This bracket carries a gauge cartridge that finds the zero position of a robot's last axis. Take radii from that axis and heights from the underside of the reducer's flange, which is 14 mm thick. Two of the flange's M8 screws, at 147 mm radius and 15° either side of the gauge's line, can be replaced by longer ones from below. They must keep their full 21 kN each. Under the flange the reducer's body has a radius of 134 mm. The gauge aims inward at a groove 17 mm below the flange, and its hexagon must seat at 176 mm radius. It has an M12 × 1 thread 12 mm long and a 10 mm shank that ends 40 mm from the seat. The place is washed down. Yearly need: 400.

The two screws clamp the reducer as well as this bracket, so it has to be a solid block that does not settle under 21 kN. I saw it from 41.275 × 25.4 mm bright C45 flat, 100 mm long, and have it zinc-plated 8 µm thick after drilling and tapping. Blacking would not do here, as washing takes off the oil that it needs against rust. Only the holes need a jig.

With the outer face at 176 mm, the 41.275 mm depth brings the inner face to 134.7 mm, just clear of the body at 134. It also covers the whole 40 mm shank. The screw holes are 9 mm and lie 76 mm apart, which leaves over 7 mm of metal at each end.

The gauge hole runs through at 11 mm, threaded M12 × 1 for the first 14 mm. The hole is plugged while the block is plated, as 8 µm of zinc would take 32 µm off the thread's pitch diameter, and is then greased against rust. Its axis is 17 mm below the flange, so 2.4 mm remains under the thread. That is thin, but a small gauge is all it carries.

The part in CadQuery (millimetres):

```python
"""Cartridge holder."""

import math
import cadquery as cq

REDUCER = {  # two-stage cycloidal units
    "A6": {"seat": 30, "flange_t": 14, "case_pcd": 294, "case_n": 12, "carrier_d": 230},
}
GAUGE_LUG = 50
GAUGE_GAP = 3
FLANGE_T = 25
CLEARANCE = {3: 3.4, 4: 4.5, 5: 5.5, 6: 6.6, 8: 9, 10: 11, 12: 13.5, 16: 17.5, 24: 26}


def polar(r, angle):
    return r * math.cos(math.radians(angle)), r * math.sin(math.radians(angle))


def circle_of(pcd, angles):
    """Places on a bolt circle, at the angles given."""
    return [polar(pcd / 2, a) for a in angles]


HOLDER = (41.275, 100, 25.4)
r = REDUCER["A6"]
A6_NOTCH_AT = (r["carrier_d"] / 2 + 7, 0, FLANGE_T - 1)
HOLDER_X, HOLDER_Z = A6_NOTCH_AT[0] + GAUGE_GAP + GAUGE_LUG + 1, r["seat"] - r["flange_t"]

screws = circle_of(r["case_pcd"], (-180 / r["case_n"], 180 / r["case_n"]))
cartridge = (HOLDER_X, 0, A6_NOTCH_AT[2] - FLANGE_T - HOLDER_Z)

result = (
    cq.Workplane("XY", origin=(HOLDER_X - HOLDER[0], 0, -HOLDER[2]))
    .box(*HOLDER, centered=(False, True, False))
    .copyWorkplane(cq.Workplane("XY"))
    .pushPoints(screws)
    .hole(CLEARANCE[8])
    # M12x1 thread, 14 deep
    .copyWorkplane(cq.Workplane("YZ", origin=cartridge))
    .cboreHole(11, 12, 14)
)
```
